This piece joins two folding blades to a quadcopter's rotor shaft. Datum: the rotor axis at the pod's underside, z up, mm.

The shaft is 2.6 across, knurled, and ends at z 39.5 with an M1.6 thread. A fixed collar below ends at z 32.3. Each blade has an eye 8.4 across and 3.6 high with a 3.8 hole, centred 7.3 from the axis, and must swing 90° either way with 0.2 of play in height. A separate plate, its underside at z 41.7, closes the eyes from above. It has recesses 3.7 wide and 0.3 deep over the blade centres. Its outer screws are 1.7 × 5 with heads seated at z 43.3; the middle one is the M1.6.

At 5,900 rpm each blade pulls outward with about 10 N. The rotor lifts 0.7 N and takes 7.5 mN·m. We need 400,000 a year, and they must run true.

Running true means that shaft bore and blade pivots should come from one tool, so the hub is a single ABS moulding: an oblong plate, 23.6 × 9 mm and 1.5 mm thick, with a stem below and three bosses above.

The two outer bosses are the pivots, 3.6 mm across. With 10 N at the middle of the blade's eye, 1.9 mm above the plate, the bending stress is 19 N·mm / 4.5 mm³ = 4 MPa, even without the plate on top. Their tips stand 0.3 mm into the plate's recesses and locate it.

The plate's face is at z 37.9, which leaves 3.8 mm for a 3.6 mm eye. The middle boss, 5.2 mm across, clears the eyes by 0.5 mm. It and the pivots' tips carry the clamp force, so tightening the screws can't pinch the blades.

The bore is 0.03 mm tight over its top 3 mm and eased below, which makes it easy to start on the knurl. The stem stops 0.6 mm above the collar.

The model, in FreeCAD:

```python
"""Hub. The knurl turns it, and the centre screw draws it on to the shaft's end against the thrust."""

import math
import FreeCAD as App
import Part
from FreeCAD import Vector

FINE = 0.5
STEM_D = 5.2
STEM_Z = 32.9
HUB_Z = 36.4
HUB_TOP = 37.9
CLAMP_Z = 41.7
CLAMP_SEAT = 43.3
PIVOT_R = 7.3
HUB_W = 9
PIVOT_D = 3.6
PIVOT_UP = 0.3
SHAFT_TOP = 39.5
NECK_D = 2.6
THREAD_D = 1.6
SNUG = 0.03
LARGE = (1.7, 3.2, 1.41, 1.35)
PIVOT_SCREW_L = 5


def slope(angle):
    return math.tan(math.radians(angle))


def turned(profile, at=(0, 0)):
    """A profile of (r, z) points revolved about an upright axis."""
    points = [Vector(r, 0, z) for r, z in profile]
    face = Part.Face(Part.makePolygon(points + points[:1]))
    solid = face.revolve(Vector(0, 0, 0), Vector(0, 0, 1), 360)
    return solid.translated(Vector(at[0], at[1], 0))


def post(d, z0, z1, angle=FINE, at=(0, 0), lead=0):
    """A round boss or core pin of diameter d at z0 that narrows toward z1, with a lead-in chamfer at its tip."""
    tip, way = d / 2 - abs(z1 - z0) * slope(angle), math.copysign(1, z1 - z0)
    end = [(tip + lead * slope(angle), z1 - way * lead), (tip - lead, z1)] if lead else [(tip, z1)]
    return turned([(0, z0), (d / 2, z0), *end, (0, z1)], at)


def bore(d, z0, z1, angle=0, at=(0, 0), lead=0.3):
    """A hole from its mouth at z0 to its floor at z1, where it is d across, with a lead-in chamfer."""
    way = math.copysign(1, z1 - z0)
    mouth = d / 2 + abs(z1 - z0) * slope(angle)
    return turned([(0, z0), (mouth + lead, z0), (mouth, z0 + way * lead), (d / 2, z1), (0, z1)], at)


def hub_plan(z, less=0):
    r = HUB_W / 2 - less
    a, b = Vector(-PIVOT_R, -r, z), Vector(PIVOT_R, -r, z)
    c, d = Vector(PIVOT_R, r, z), Vector(-PIVOT_R, r, z)
    return Part.Wire([
        Part.LineSegment(a, b).toShape(),
        Part.Arc(b, Vector(PIVOT_R + r, 0, z), c).toShape(),
        Part.LineSegment(c, d).toShape(),
        Part.Arc(d, Vector(-PIVOT_R - r, 0, z), a).toShape(),
    ])


def pilot(at, mouth, floor, screw):
    return bore(screw[3], mouth, floor, 0, at, 0.2)


def mirrored(x, y):
    return [(-x, y), (x, y)]


PIVOT_PLACES = mirrored(PIVOT_R, 0)

hub = Part.makeLoft([hub_plan(HUB_Z, (HUB_TOP - HUB_Z) * slope(3)), hub_plan(HUB_TOP)], True, True)
stem = turned([(0, STEM_Z), (STEM_D / 2 - 0.1, STEM_Z), (STEM_D / 2, HUB_Z - 1), (STEM_D / 2 + 0.9, HUB_Z), (0, HUB_Z)])
posts = [post(STEM_D, HUB_TOP, CLAMP_Z)]
posts += [post(PIVOT_D, HUB_TOP, CLAMP_Z + PIVOT_UP, FINE, at, 0.2) for at in PIVOT_PLACES]
body = hub.multiFuse([stem, *posts]).removeSplitter()

for at in PIVOT_PLACES:
    body = body.cut(pilot(at, CLAMP_Z + PIVOT_UP, CLAMP_SEAT - PIVOT_SCREW_L - 0.55, LARGE))
r = (NECK_D - SNUG) / 2
body = body.cut(turned([(0, STEM_Z), (r + 0.35, STEM_Z), (r + 0.05, STEM_Z + 0.3), (r, SHAFT_TOP - 3), (r, SHAFT_TOP), (0, SHAFT_TOP)]))
body = body.cut(bore(THREAD_D + 0.1, CLAMP_Z, SHAFT_TOP, lead=0.2))

result = body.removeSplitter()
Part.show(result)
```
